Belt tension on a weighing conveyor is set by moving the idle drum. One block carries each end of that drum. Distances are from the drum's axis, toward the conveyor's middle.

- Bearing 15 x 32 x 9, open to the drum's side.
- The conveyor's side plate, 16 thick and 60 high, has a slot 36 high with its mouth at 47, its corners there chamfered 3.5, and its root at 122. The block slides in it by ±5.
- An M6 x 40 jack screw on the slot's middle line bears on the root with its 4 mm head.
- Two M5 x 20 screws at 60 and 82 clamp the block from below, through a 12 mm arm and a 1 mm washer.
- The belt runs round at a radius of 33.
- Loads, at worst all on one block: 300 N down and 350 N of belt pull.
- 400 a year, for left and right ends alike.

Left and right ends would be mirror images, because the clamp screws always come from below. I tap the tongue on its upper and lower edges, so one block turned over serves both, and 400 alike are made instead of two kinds.

It is 16 thick like the side plate, with a nose of radius 30 inside the belt's 33. The tongue is 35.9 high for 0.1 of play, and its shoulder stands at 42, which leaves exactly the 5 of inward travel. The M6 thread is 22 deep, as the jack screw reaches 21 in at that end.

The bearing seat is 9.2 deep, with a 26 relief behind the inner ring. At the clamp threads nearest the drum, 300 N x 60 mm and the belt's pull make about 8 MPa. I mill it from 6061-T6 bar, tongue and seat in one set-up so that they stay in line, and anodise it.

CAD program (CadQuery, mm):

```python
"""Take-up block."""

import cadquery as cq

BOTH = (-1, 1)
PITCH = {3: 0.5, 4: 0.7, 5: 0.8, 6: 1, 8: 1.25, 16: 2}
BEARING = {6001: (12, 28, 8, 17.1), 6002: (15, 32, 9, 20.4)}  # bore, outside, width, over the inner ring
HOUSING_PLAY = 0.012
DRUM_FLOAT = 0.2
LEAD = 0.5  # lead-in chamfer of seats and shaft ends
DRUM_X = 310
SIDE_H = 60
SIDE_T = 16
TAKE_UP_X = 268
FORK_H = 36
TONGUE_X = 216
TONGUE_R = 3.5
TONGUE_PLAY = 0.1
CLAMP_XS = (228, 250)
BEARING_RELIEF, RELIEF_DEPTH = 26, 11


def drill(body, plane, points, d, depth):
    """Holes that go in against the plane's normal."""
    return body.cut(cq.Workplane(plane).pushPoints(points).circle(d / 2).extrude(-depth))


def tap(body, plane, points, d, depth):
    """Blind threads; the core hole goes three pitches further."""
    body = drill(body, plane, points, d, depth)
    return drill(body, plane, points, round(d - PITCH[d], 1), depth + 3 * PITCH[d])


def bearing_seat():
    """Housing seat 6002, blind, with a lead-in and a relief for the inner ring."""
    r = (BEARING[6002][1] + HOUSING_PLAY) / 2
    depth = BEARING[6002][2] + DRUM_FLOAT
    return (
        cq.Workplane("XY")
        .polyline([
            (0, 0),
            (r + LEAD, 0),
            (r, -LEAD),
            (r, -depth),
            (BEARING_RELIEF / 2, -depth),
            (BEARING_RELIEF / 2, -RELIEF_DEPTH),
            (0, -RELIEF_DEPTH),
        ])
        .close()
        .revolve(360, (0, 0), (0, 1))
    )


def make_take_up_block():
    """Inner face on y = 0, the idle drum's axis at the origin. Tapped above and below, it serves either side."""
    step_x = TAKE_UP_X - DRUM_X
    end_x = TONGUE_X - DRUM_X
    tongue_z = (FORK_H - TONGUE_PLAY) / 2
    block = (
        cq.Workplane("XZ")
        .moveTo(0, SIDE_H / 2)
        .lineTo(step_x, SIDE_H / 2)
        .lineTo(step_x, tongue_z)
        .lineTo(end_x, tongue_z)
        .lineTo(end_x, -tongue_z)
        .lineTo(step_x, -tongue_z)
        .lineTo(step_x, -SIDE_H / 2)
        .lineTo(0, -SIDE_H / 2)
        .threePointArc((SIDE_H / 2, 0), (0, SIDE_H / 2))
        .close()
        .extrude(SIDE_T)
    )
    block = block.edges("|Y").edges("<X").chamfer(1)
    tongue_root = cq.selectors.BoxSelector(
        (step_x - 1, -SIDE_T, -tongue_z - 1), (step_x + 1, 0, tongue_z + 1)
    )
    block = block.edges("|Y").edges(tongue_root).fillet(TONGUE_R)

    block = block.cut(bearing_seat())
    end = cq.Plane(origin=(end_x, -SIDE_T / 2, 0), xDir=(0, 1, 0), normal=(-1, 0, 0))
    block = tap(block, end, [(0, 0)], 6, 22)
    for s in BOTH:
        side = cq.Plane(origin=(-DRUM_X, -SIDE_T / 2, s * tongue_z), xDir=(1, 0, 0), normal=(0, 0, s))
        block = tap(block, side, [(x, 0) for x in CLAMP_XS], 5, 9)
    return block


result = make_take_up_block()
```
